A fixed axle is needed for the front idler of a robot's track, 4,000 a year. It stands out from a 3 mm aluminium plate, whose outer face is the datum. There the plate has a recess 10 mm across and 0.6 mm deep, with a 3.4 mm hole through its middle that is open to the back and countersunk there to 6.8 mm at 90 degrees. The idler runs on two ball bearings of 5 x 10 x 4 mm, with inner rings 6.6 mm across. Their outermost faces lie 7 and 23 mm from the datum, and the idler needs a little end float. A cap closes the idler 26.9 mm out. The worst load is 120 N upward from the floor, together with 36 N rearward and 11 N upward from the belt, all in the middle between the bearings. Pet hair and wet floors are normal.

The axle is held at one end only, so its foot must resist tilting. I make the foot 9.94 mm across to fill the recess, and draw it in with an M3 countersunk screw from behind. The loads add up to 136 N. At 15.6 mm from the recess's floor that makes 2.12 N m. The foot bears on a ring 9.54 mm across outside and 3.4 mm inside, whose edge starts to lift if the preload is under about 1,580 N. A countersunk head rubs on its cone, so at a friction of 0.14 an M3 screw tightened to the usual 1.2 N m gives only about 1,500 N, which is too little. The screw must be of class 10.9 and tightened to 1.6 N m. That gives about 2,000 N, so the foot stays down, with about a quarter in hand.

The bearing seat is 4.99 mm, an easy sliding fit. At its root, where the screw's drilled hole still reaches in, 136 N x 8 mm gives 95 MPa. That is far below the yield of 303 stainless, which turns freely and resists rust.

A collar of 6.2 mm, 0.8 mm high, bears on the inner ring alone and keeps the foot off the outer one. A groove 23.5 mm out takes a 3.2 mm E-clip. With a steel shim of 5.1 x 6.2 x 0.3 mm between inner ring and clip, that leaves 0.2 mm of float. The end stands at 25.7 mm, 1.2 mm under the cap.

The clip is about 7.3 mm across, so it overhangs the inner ring by 0.35 mm all round. Without the shim it could rub on the outer ring or its shield when the idler is pushed outward. The shim is narrower than the inner ring, and holds the clip 0.3 mm clear of the rest of the bearing.

CAD program (CadQuery, mm):

```python
"""Axle of the front idler. z points outward from the plate's inner face, so the brief's datum, the outer face, lies at z = 3."""

import cadquery as cq

M3 = 3
PLATE_T = 3
BELT_MID = 18
AXLE_D, AXLE_FOOT_D, AXLE_RECESS, AXLE_THREAD_END = 5, 10, 0.6, 9
IDLER_SPAN = 16
CLIP_GROOVE, CLIP_T = 3.2, 0.6  # DIN 6799
CLIP_SHIM_T = 0.3  # a 5.1 x 6.2 shim, which keeps the clip off the bearing's outer ring and shield
AXLE_PLAY = 0.01
IDLER_FLOAT = 0.2


def half_section(points):
    """Radii and heights, to be revolved about z."""
    return cq.Workplane("XZ").polyline(points).close()


IDLER_SEAT = BELT_MID - IDLER_SPAN / 2
CLIP_AT = BELT_MID + IDLER_SPAN / 2 + CLIP_SHIM_T + IDLER_FLOAT
AXLE_FOOT_R, AXLE_END = AXLE_FOOT_D / 2 - 0.03, CLIP_AT + 2.2
FRONT_AXLE_ROOT = [(AXLE_FOOT_R - 0.2, PLATE_T - AXLE_RECESS), (AXLE_FOOT_R, PLATE_T - AXLE_RECESS + 0.2)]


def axle_profile():
    """From the foot out to the end."""
    seat, groove = (AXLE_D - AXLE_PLAY) / 2, CLIP_GROOVE / 2
    return [(AXLE_FOOT_R, IDLER_SEAT - 1.1), (AXLE_FOOT_R - 0.3, IDLER_SEAT - 0.8), (seat + 0.6, IDLER_SEAT - 0.8), (seat + 0.6, IDLER_SEAT), (seat, IDLER_SEAT),
            (seat, CLIP_AT), (groove, CLIP_AT), (groove, CLIP_AT + CLIP_T + 0.05), (seat, CLIP_AT + CLIP_T + 0.05), (seat, AXLE_END - 0.4), (seat - 0.4, AXLE_END)]


def tapped_hole(depth):
    """A blind M3 hole down from z = 0: thread, tap drill and point."""
    points = [(0, 0), (M3 / 2, 0), (M3 / 2, -depth), (1.25, -depth), (1.25, -depth - 1.5), (0, -depth - 2.25)]
    return half_section(points).revolve(360, (0, 0, 0), (0, 1, 0))


root = FRONT_AXLE_ROOT

start = root[0][1]
hole = tapped_hole(AXLE_THREAD_END - start).rotate((0, 0, 0), (1, 0, 0), 180).translate((0, 0, start))
axle = (
    half_section([(0, start), *root, *axle_profile(), (0, AXLE_END)])
    .revolve(360, (0, 0, 0), (0, 1, 0))
    .cut(hole)
)

result = axle
```
